This part wedges between an iron pulley hub and a 35 mm shaft, and must grip shafts from 34.875 to 35.05 mm, then release them. The hub's cone is 85.7 mm at the large face, 8 degrees included and 63.5 mm long. On an 82.6 mm circle, parallel to the axis, it has a plain blind half-hole at 0 degrees and half-threads of 1/2 inch BSW at 95 degrees to either side, all open at the large face.

Two screws, 12.7 x 25.4 mm with a 9.8 mm nose rounded to 3.4 mm, run in those half-threads and push the part inward with up to 19 kN each; they must end below its large face. One of them, set at 0 degrees, must later jack it out. A 10 x 8 mm DIN 6885 key backs up 600 Nm peaks. Drives are indoor and dusty; 5,000 are needed a year, at low cost.

The bore is drawn at 35 mm but must be finished to between 35.05 and 35.075 mm, any coating included, or it won't slide on the largest shaft. Gripping the smallest shaft then means closing by about 0.2 mm, so the ring must bend without breaking. One 1.6 mm slit parts the wall at 180 degrees. A relief slit opposite stops 28 mm from the axis and leaves a 7 mm web behind the removal thread as a hinge.

Grey iron GG25 suits this: at half the stiffness of steel it sees half the stress for the same bend. It is sand cast with a rib at each hole, so that drill and tap cut all round before the cone is turned.

The two clamping pockets are plain, 13.3 mm across, so the screws stay free as the halves swing. They are 24 mm deep to the rim of a 118 degree drill point, which seats the screws 1.1 mm below the face. The half-hole at 0 degrees is tapped right through for jacking out.

The keyway floor, 20.8 mm from the axis, clears the key by 0.3 mm. It lies 55 degrees from the hinge, where the wall behind it is about 17 mm at its thinnest.

The model, in build123d:

```python
"""Bush. Stands on its small end, keyway toward +x.

Angles here count from the keyway; the brief's 0 degrees is REMOVAL_AT.
"""

from math import radians, tan
from build123d import *

BIG_D = 85.7
LENGTH = 63.5
TAPER = 4  # degrees a side
SMALL_D = BIG_D - 2 * LENGTH * tan(radians(TAPER))
EDGE = 0.5  # edge break of cone and bore
BORE = 35
KEY_W = 10
KEY_DEPTH = 3.3
KEY_FLOOR = BORE / 2 + KEY_DEPTH  # the keyway runs right through
SLIT_W = 1.6
RELIEF_TO = 28  # from the axis; the relief slit runs right through
THREAD_D = 12.7
PITCH = 25.4 / 12
FLANK = 55 / 2
TAP_DRILL = 10.5
TIP_W = PITCH / 6  # of crest and root
HOLE_CIRCLE = 82.6
POCKET_D = 13.3  # clears the screw when the bush has closed on the smallest shaft
POCKET_DEPTH = 24  # to the rim of the floor, so that a seated screw ends just under the face
DRILL_POINT = 118  # the floor on which the screw's nose pushes
POINT_H = POCKET_D / 2 / tan(radians(DRILL_POINT / 2))
COUNTERSINK_D = 13  # mouth of the removal half-hole
REMOVAL_AT = 55
SLIT_AT = REMOVAL_AT + 180
POCKETS_AT = (SLIT_AT - 85, SLIT_AT + 85)
STANDING = (Align.CENTER, Align.CENTER, Align.MIN)
OUTWARD = (Align.MIN, Align.CENTER)


def hole_place(angle):
    return Rot(Z=angle) * Pos(HOLE_CIRCLE / 2, 0, LENGTH)


def thread_turn(tip_r, foot_r):
    """One right-hand turn of the thread's form, which widens from its tip to its foot."""
    tip, foot = TIP_W / 2, TIP_W / 2 + abs(foot_r - tip_r) * tan(radians(FLANK))
    with BuildPart() as turn:
        with BuildLine() as path:
            Helix(PITCH, PITCH, tip_r)
        with BuildSketch(Plane.XZ):
            Polygon((tip_r, -tip), (foot_r, -foot), (foot_r, foot), (tip_r, tip), align=None)
        sweep(path=path.line, is_frenet=True)
    return turn.part


groove = thread_turn(THREAD_D / 2, TAP_DRILL / 2 - 0.1)
with BuildPart() as bush:
    Cone(SMALL_D / 2, BIG_D / 2, LENGTH, align=STANDING)
    Hole(BORE / 2)
    chamfer(bush.edges().filter_by(GeomType.CIRCLE), EDGE)
    with BuildSketch():  # keyway
        Rectangle(KEY_FLOOR, KEY_W, align=OUTWARD)
    extrude(amount=LENGTH, mode=Mode.SUBTRACT)
    with BuildSketch(), Locations(Rot(Z=REMOVAL_AT) * Pos(RELIEF_TO - BIG_D, 0)):  # through slit and relief slit
        Rectangle(BIG_D, SLIT_W, align=OUTWARD)
    extrude(amount=LENGTH, mode=Mode.SUBTRACT)
    with Locations(*map(hole_place, POCKETS_AT)):  # clamping pockets
        Hole(POCKET_D / 2, POCKET_DEPTH)
        with Locations((0, 0, -POCKET_DEPTH - POINT_H)):
            Cone(0, POCKET_D / 2, POINT_H, align=STANDING, mode=Mode.SUBTRACT)
    with Locations(hole_place(REMOVAL_AT)):  # removal half-hole, tapped 1/2 BSW from end to end
        CounterSinkHole(TAP_DRILL / 2, COUNTERSINK_D / 2, counter_sink_angle=90)
    for turn in range(-round(LENGTH / PITCH) - 1, 1):
        add(hole_place(REMOVAL_AT) * Pos(Z=turn * PITCH) * groove, mode=Mode.SUBTRACT)

result = bush.part
```
